- 20,000 a year are needed to close the gear case of a conveyor drive, hold three bearings and pass the drive's torque to its torque arm.
- Datum: output axis and joint face; x to the right seen from the case, z up, depth outward.
- Bearings (outside × width; x, z; depth of outer face; peak load): 75 × 16 at 0, 0; 9 mm; 6.1 kN. 40 × 12 at -18.8, 65.4; 6.5 mm; 4.3 kN. 42 × 13 at 26.9, 81.6; 7.5 mm; 1.9 kN. End play is 0.05 mm.
- Output seal 62 × 7 mm, flush with the torque arm's plate at depth 19.5 mm.
- Torque arm: four M8 at x ±40, z ±33; 330 Nm.
- Case: joint face 130 mm wide, from z -72 to 150.5, with a rim about 5.5 mm wide. Twelve M5 at x ±22, ±60.5, ±60.5, ±59.7, ±58.5, ±26 and z -66.5, -18, 36, 96, 132, 146. Two 5 mm dowels, 7 mm proud, at 59.1, 114 and -48.9, -55.
- Oil stands at z 74; it must be drained, checked and vented here through M10 × 1 ports. The plugs' heads are 14 mm across and 4 mm high, the breather's 15 mm across and 9 mm high.

End play of 0.05 mm rules out a gasket, whose thickness varies more than that. The cover therefore bolts metal to metal, with sealant in the joint. It is die cast in A380 with walls of about 4 mm. Bearing seats and dowel holes are machined in one clamping, so they keep their places to each other.

The dowels stand 201 mm apart. One hole is round; the other is a slot, 5.5 × 5.03 mm, that points at the first. It takes up error in the spacing and still stops the cover from turning.

The torque arm bolts to a faced pad of 94 × 84 mm. The torque puts 330 / (4 × 0.052) = 1.6 kN on each M8, which has 12 mm of thread.

The level port's lower edge lies at z 74. The drain is near the bottom and the vent above the oil. The ports' seats are sunk, so that plugs and breather stay under the arm's plate.

The model, in build123d:

```python
"""Gear cover. The output axis lies at x = 0, z = 72 and the joint face at y = 210; y runs outward, from front to rear."""

import functools
from math import acos, atan2, cos, degrees, hypot, radians, sin, tan
from build123d import *

OUTPUT = (0, 72)
MOTOR = (0, 177)
STAGES = [(1, 14, 53, 20), (1.25, 16, 56, -21.8), (1.75, 15, 62, 8)]  # module, pinion, wheel, the pinion's helix
SHAFT2_LEAN = 16  # degrees from the upright, seen from the output


def pitch_radius(module, teeth, helix):
    return module * teeth / 2 / cos(radians(helix))


def third_corner(a, to_a, b, to_b):
    """The point at given distances from a and b, left of the way from a to b."""
    base = hypot(b[0] - a[0], b[1] - a[1])
    angle = atan2(b[1] - a[1], b[0] - a[0]) + acos((to_a**2 + base**2 - to_b**2) / (2 * to_a * base))
    return (a[0] + to_a * cos(angle), a[1] + to_a * sin(angle))


def around(centre, radius, angle):
    return (centre[0] + radius * cos(radians(angle)), centre[1] + radius * sin(radians(angle)))


def both_sides(places):
    return [(side * x, v) for x, v in places for side in (-1, 1)]


CENTRES = [pitch_radius(m, z1 + z2, helix) for m, z1, z2, helix in STAGES]
SHAFT2 = around(OUTPUT, CENTRES[2], 90 + SHAFT2_LEAN)
SHAFT1 = third_corner(MOTOR, CENTRES[0], SHAFT2, CENTRES[1])
B6009 = (45, 75, 16, 54)
B6302 = (15, 42, 13, 23.7)
NJ203 = (17, 40, 12, 25)
OUTPUT_SEAL = (45, 62, 7)
WALL = 4.5
STOCK = 0.5
Y_JOINT = 210
Z_KINK = 144
Z_SHOULDER = 221
Z_CASE_TOP = 222.5
SIDE, SIDE_TOP, FLANGE_STEP, FLANGE_STEP_TOP = 63.5, 61.5, 1.5, 1
BOX = 65
CASE_BOTTOM_R, CASE_CORNER_R, SHOULDER_SLOPE = 250, 44, 30
CASE_BOLTS = both_sides([(22, 5.5), (60.5, 54), (60.5, 108), (59.7, 168), (58.5, 204), (26, 218)])
DOWELS = [(59.1, 186), (-48.9, 17)]
DOWEL = 5
DOWEL_HOLES = (9, 7.2)
DOWEL_SLOT = (5.5, 5.03)  # the cover takes the second dowel in a slot that points at the first: length and width
BOLT_BOSS_R = 4.2
BOLT_HOLE = 5.5
BOSS_WALL = 3.8
Z_WELL = 222
M8 = (8, 1.25, 12, 14.5)
PLUG_THREAD = (10, 1, 11.5, 13)
DRILL_POINT, LEAD_IN = 140, 0.5
Y_BOLT_SEATS, Y_GEAR_BACK, Y_GEAR_BULGE, Y_GEAR_PAD = 220.5, 223.5, 227.5, 229.5
GEAR_COVER_WALL, Y_COVER_BOSSES, Y_REAR_BEARINGS = 4, 203, 204.5
REAR_PAD, REAR_PAD_CORNER, EDGE_BREAK = (94, 84), 7, 0.2
ARM_HOLES = both_sides([(40, OUTPUT[1] - 33), (40, OUTPUT[1] + 33)])  # M8 for the torque arm
OIL_LEVEL = 146  # the first wheel dips 21 mm, and the lowest balls of its shaft's bearings stand in the oil
BREATHER, DRAIN, LEVEL_PLUG = (22, 189), (0, 19), (-49, OIL_LEVEL + (PLUG_THREAD[0] - PLUG_THREAD[1]) / 2)
PORTS, PORT_WALL = [([DRAIN, LEVEL_PLUG], 224.5, 15.5, 18), ([BREATHER], 220, 20, 25)], 8


def across(y):
    """The plane square to the shafts at y. Its x and y are the product's x and z, and it faces the front."""
    return Plane.XZ.offset(-y)


def level(z):
    return Plane.XY.offset(z)


def facing(at, way):
    """A place whose z points out of a face."""
    return Plane(at, x_dir=(0, 1, 0) if way[0] else (1, 0, 0), z_dir=way).location


def on_front(places, y):
    return [facing((x, y, z), (0, -1, 0)) for x, z in places]


def on_rear(places, y):
    return [facing((x, y, z), (0, 1, 0)) for x, z in places]


def drafted(sketch, plane, length, draft=0):
    """The sketch drawn along the plane's normal, or against it, narrowing by the draft."""
    face = sketch.face()
    face, way = face if face.normal_at().Z > 0 else -face, (0, 0, abs(length))
    prism = Solid.extrude_taper(face, way, draft) if draft else Solid.extrude(face, way)
    return plane * (prism if length > 0 else prism.mirror(Plane.XY))


def polygon(points):
    with BuildSketch() as sketch:
        with BuildLine():
            Polyline(*points, close=True)
        make_face()
    return sketch.sketch


def slab(half, start, end, corner, x=0):
    """A rounded rectangle about x, from start to end."""
    with BuildSketch() as sketch:
        with Locations((x, (start + end) / 2)):
            RectangleRounded(2 * half, end - start, corner)
    return sketch.sketch


def turned(points):
    """The profile (radius, z), revolved about z."""
    with BuildPart() as body:
        revolve(Plane.XZ * polygon(points), Axis.Z)
    return body.part


def pin(d, length, draft=2):
    """A cone from z = 0 down, d across at its root: a core pin, or a boss seen from its foot."""
    return turned([(0, 0), (d / 2, 0), (d / 2 - length * tan(radians(draft)), -length), (0, -length)])


def post(d, length, draft=2):
    """A boss whose top, d across, lies at z = 0."""
    return pin(d, length, -draft)


def tapped(thread):
    d, pitch, depth, drilled = thread
    core = (d - pitch) / 2
    return turned([(0, 1), (d / 2, 1), (d / 2, -depth), (core, -depth), (core, -drilled), (0, -drilled - core / tan(radians(DRILL_POINT / 2)))])


def seat(d, depth, lead=LEAD_IN):
    """A bore from z = 0 down, with its lead-in."""
    return turned([(0, 1), (d / 2 + lead, 1), (d / 2 + lead, 0), (d / 2, -lead), (d / 2, -depth), (0, -depth)])


def reamed(d, depth):
    """A blind dowel hole; its pilot goes 1.5 deeper."""
    pilot = d / 2 - 0.1
    return turned([(0, 1), (d / 2, 1), (d / 2, -depth), (pilot, -depth), (pilot, -depth - 1.5), (0, -depth - 1.5 - pilot / tan(radians(DRILL_POINT / 2)))])


def at_each(places, feature):
    return [place * feature for place in places]


def kinks(sketch):
    """The corners of an outline at which it does not run on smoothly."""
    found = []
    for vertex in sketch.vertices():
        point = Vector(vertex)
        ways = [e.tangent_at(end) for e in sketch.edges() for end in (0, 1) if (e.position_at(end) - point).length < 1e-4]
        if abs(ways[0].dot(ways[1])) < 0.995:
            found.append(vertex)
    return found


def blended(sketch, radius):
    face = sketch.face()
    return face.fillet_2d(radius, kinks(face))


def rounded_end(solid, axis, end, radius):
    """Rounds the rim of the first (0) or last (-1) face along the axis."""
    return solid.fillet(radius, solid.faces().sort_by(axis)[end].edges())


def u_outline(half, bottom, top, corner, bottom_r=CASE_BOTTOM_R):
    """Straight flanks over an arched bottom with round corners."""
    centre = (0, bottom + bottom_r)
    lean = degrees(acos((half - corner) / (bottom_r - corner)))
    knee, flank = around(centre, bottom_r, -lean), (half, around(centre, bottom_r - corner, -lean)[1])
    with BuildSketch() as sketch:
        with BuildLine():
            ThreePointArc((-knee[0], knee[1]), (0, bottom), knee)
            RadiusArc(knee, flank, -corner)
            Polyline(flank, (half, top), (-half, top), (-half, flank[1]))
            RadiusArc((-half, flank[1]), (-knee[0], knee[1]), -corner)
        make_face()
    return sketch.sketch


def case_outline(grow, grow_top, top=Z_CASE_TOP):
    """The gear case seen along the shafts: grown by so much below and at the shoulder."""
    half, half_top, slope = SIDE + grow, SIDE_TOP + grow_top, tan(radians(SHOULDER_SLOPE))
    shoulder = Z_SHOULDER - grow_top * slope
    upper = [(half, Z_KINK), (half_top, shoulder), (half_top - (top - shoulder) / slope, top)] if top > shoulder else [(half, Z_KINK), (half_top, top)]
    with BuildSketch() as sketch:
        add(u_outline(half, FLANGE_STEP - grow, Z_KINK, CASE_CORNER_R - FLANGE_STEP + grow, CASE_BOTTOM_R - FLANGE_STEP + grow))
        add(polygon(upper + [(-x, z) for x, z in upper[::-1]]))
    return sketch.sketch


def flange_outline():
    return case_outline(FLANGE_STEP, FLANGE_STEP_TOP)


def gear_opening():
    """The gear case's inside at its joint, with the bosses of bolts and dowels."""
    with BuildSketch() as sketch:
        add(case_outline(FLANGE_STEP - WALL - 1, FLANGE_STEP_TOP - WALL - 1, Z_WELL - WALL))
        with Locations(CASE_BOLTS + DOWELS):
            Circle(BOLT_BOSS_R, mode=Mode.SUBTRACT)
    return sketch.sketch


def boss_cluster(bosses, blend=1.5, web=4):
    """Bearing bosses in a row, each tied to the next by a web unless they meet."""
    with BuildSketch() as sketch:
        for centre, bearing in bosses:
            with Locations(centre):
                Circle(bearing[1] / 2 + BOSS_WALL)
        for (a, first), (b, second) in zip(bosses, bosses[1:]):
            if hypot(b[0] - a[0], b[1] - a[1]) > (first[1] + second[1]) / 2 + 2 * BOSS_WALL:
                SlotCenterPoint(((a[0] + b[0]) / 2, (a[1] + b[1]) / 2), b, web)
    return blended(sketch.sketch, blend)


def raised(sketch, plane, height, draft):
    """A boss whose top is the sketch; it widens toward its foot, which lies height along the plane's normal."""
    with BuildSketch() as foot:
        add(sketch)
        offset(amount=abs(height) * tan(radians(draft)), kind=Kind.INTERSECTION)
    return drafted(foot.sketch, plane.offset(height), -height, draft)


def lugged_seat(d, depth, deeper):
    """The core of a bearing seat as cast, with stock for machining and three lugs for a shoulder."""
    with BuildPart() as core:
        add(pin(d - 0.6, depth + deeper, 1.3))
        with PolarLocations(d / 2, 3):
            add(raised(slab(3, -2.5, 2.5, 1), level(STOCK - depth), -deeper - 1, 1.5), mode=Mode.SUBTRACT)
    return core.part


GEAR_COVER_SEATS = [(SHAFT1, B6302, Y_REAR_BEARINGS), (SHAFT2, NJ203, Y_REAR_BEARINGS), (OUTPUT, B6009, Y_COVER_BOSSES)]


def bulge_outline(inset):
    return u_outline(SIDE - inset, FLANGE_STEP + inset, Z_CASE_TOP - 2 - inset, CASE_CORNER_R - inset, CASE_BOTTOM_R - inset)


def rear_pad(grow=0):
    width, height = REAR_PAD
    return slab(width / 2 + grow, OUTPUT[1] - height / 2 - grow, OUTPUT[1] + height / 2 + grow, REAR_PAD_CORNER + grow)


def dowel_slot():
    (x0, z0), (x1, z1) = DOWELS
    with BuildSketch() as sketch:
        with Locations(DOWELS[1]):
            SlotOverall(*DOWEL_SLOT, rotation=degrees(atan2(z0 - z1, x0 - x1)))
    return sketch.sketch


@functools.cache
def gear_cover_skin():
    """The back with its bulge and the pad for the torque arm."""
    rim = Y_JOINT - STOCK
    with BuildPart() as skin:
        add(rounded_end(drafted(blended(flange_outline(), 4), across(rim), rim - Y_GEAR_BACK, 2), Axis.Y, -1, 1))
        add(drafted(blended(bulge_outline(13.5), 14), across(Y_GEAR_BACK), Y_GEAR_BACK - Y_GEAR_BULGE, 40))
        add(raised(rear_pad(), across(Y_GEAR_PAD + STOCK), Y_GEAR_PAD + STOCK - Y_GEAR_BACK + 1, 15))
        for places, y, d, _ in PORTS:
            add(at_each(on_rear(places, y), post(d, 2, 10)))
            add(at_each(on_front(places, y), post(d, Y_GEAR_PAD - y + 1, 8)), mode=Mode.SUBTRACT)
        add(at_each(on_front(CASE_BOLTS, Y_BOLT_SEATS), post(10.5, 8, 12)), mode=Mode.SUBTRACT)
        add(at_each(on_rear(ARM_HOLES, Y_GEAR_PAD + STOCK), pin(6.5, M8[3] + STOCK, 2.5)), mode=Mode.SUBTRACT)
    return skin.part


@functools.cache
def gear_cover_casting():
    """Its inside carries the three rear bearings."""
    rim, step, floor = Y_JOINT - STOCK, Y_GEAR_BACK - GEAR_COVER_WALL, Y_GEAR_BULGE - GEAR_COVER_WALL
    with BuildPart() as cover:
        add(gear_cover_skin())
        add(drafted(gear_opening(), across(rim), rim - step, 4), mode=Mode.SUBTRACT)
        add([pad & gear_cover_skin() for pad in at_each(on_front(CASE_BOLTS, step - 2.5), post(13, 3, 20))])
        add(drafted(blended(bulge_outline(15.5), 12), across(step), step - floor, 40), mode=Mode.SUBTRACT)
        add(drafted(boss_cluster([(centre, bearing) for centre, bearing, _ in GEAR_COVER_SEATS]), across(Y_COVER_BOSSES), Y_COVER_BOSSES - floor - 0.5, -1.3))
        add([boss & gear_cover_skin() for boss in at_each(on_front(ARM_HOLES, rim + 1.5), post(13, floor - rim - 1, 2))])
        for places, y, _, d in PORTS:
            add([boss & gear_cover_skin() for boss in at_each(on_front(places, y - PORT_WALL), post(d, floor - y + PORT_WALL + 0.5, 8))])
            add(at_each(on_front(places, y - PORT_WALL), pin(8.4, PORT_WALL - 2, 3)), mode=Mode.SUBTRACT)
        for centre, bearing, y in GEAR_COVER_SEATS[:2]:
            depth = y + bearing[2] - Y_COVER_BOSSES
            add(at_each(on_front([centre], Y_COVER_BOSSES), lugged_seat(bearing[1], depth, floor - Y_COVER_BOSSES - depth)), mode=Mode.SUBTRACT)
        depth = B6009[2]
        add(at_each(on_front([OUTPUT], Y_COVER_BOSSES), Rot(0, 0, 45) * lugged_seat(B6009[1], depth, floor - Y_COVER_BOSSES - depth)), mode=Mode.SUBTRACT)
        add(at_each(on_front([OUTPUT], floor), pin(OUTPUT_SEAL[1] - 0.6, OUTPUT_SEAL[2], 3)), mode=Mode.SUBTRACT)
        add(at_each(on_front(CASE_BOLTS, rim), pin(5, Y_BOLT_SEATS - rim - 2, 3.5)) + at_each(on_front(DOWELS, rim), pin(4.4, 8, 3.5)), mode=Mode.SUBTRACT)
    return cover.part


with BuildPart() as cover:
    add(gear_cover_casting())
    with BuildPart(mode=Mode.SUBTRACT):
        add(drafted(slab(BOX + 1, -2, Z_CASE_TOP + 2, 1), across(Y_JOINT), 1))
        add(drafted(gear_opening(), across(Y_JOINT + 1), 3, 20), mode=Mode.SUBTRACT)
    add(drafted(slab(BOX, 0, Z_KINK, 1), across(Y_GEAR_PAD), -1), mode=Mode.SUBTRACT)
    # The edge of the faced pad is broken.
    with BuildPart(mode=Mode.SUBTRACT):
        add(drafted(rear_pad(LEAD_IN), across(Y_GEAR_PAD), 1))
        add(raised(rear_pad(-EDGE_BREAK), across(Y_GEAR_PAD), 1, 45), mode=Mode.SUBTRACT)
    for centre, bearing, y in GEAR_COVER_SEATS:
        add(at_each(on_front([centre], Y_COVER_BOSSES), seat(bearing[1], y + bearing[2] - Y_COVER_BOSSES)), mode=Mode.SUBTRACT)
    add(at_each(on_rear([OUTPUT], Y_GEAR_PAD), seat(OUTPUT_SEAL[1], OUTPUT_SEAL[2] + 1)), mode=Mode.SUBTRACT)
    add(at_each(on_front(DOWELS, Y_JOINT), reamed(DOWEL, DOWEL_HOLES[1])), mode=Mode.SUBTRACT)
    add(drafted(dowel_slot(), across(Y_JOINT), -DOWEL_HOLES[1]), mode=Mode.SUBTRACT)
    add(at_each(on_front(CASE_BOLTS, Y_JOINT), pin(BOLT_HOLE, Y_GEAR_BACK - Y_JOINT + 1, 0)), mode=Mode.SUBTRACT)
    add(at_each(on_rear(ARM_HOLES, Y_GEAR_PAD), tapped(M8)), mode=Mode.SUBTRACT)
    add(at_each(on_rear(ARM_HOLES, Y_GEAR_PAD), pin(M8[0] + 2 * LEAD_IN, 1, 45)), mode=Mode.SUBTRACT)
    for places, y, *_ in PORTS:
        add(at_each(on_rear(places, y), tapped(PLUG_THREAD)), mode=Mode.SUBTRACT)

result = cover.part
```
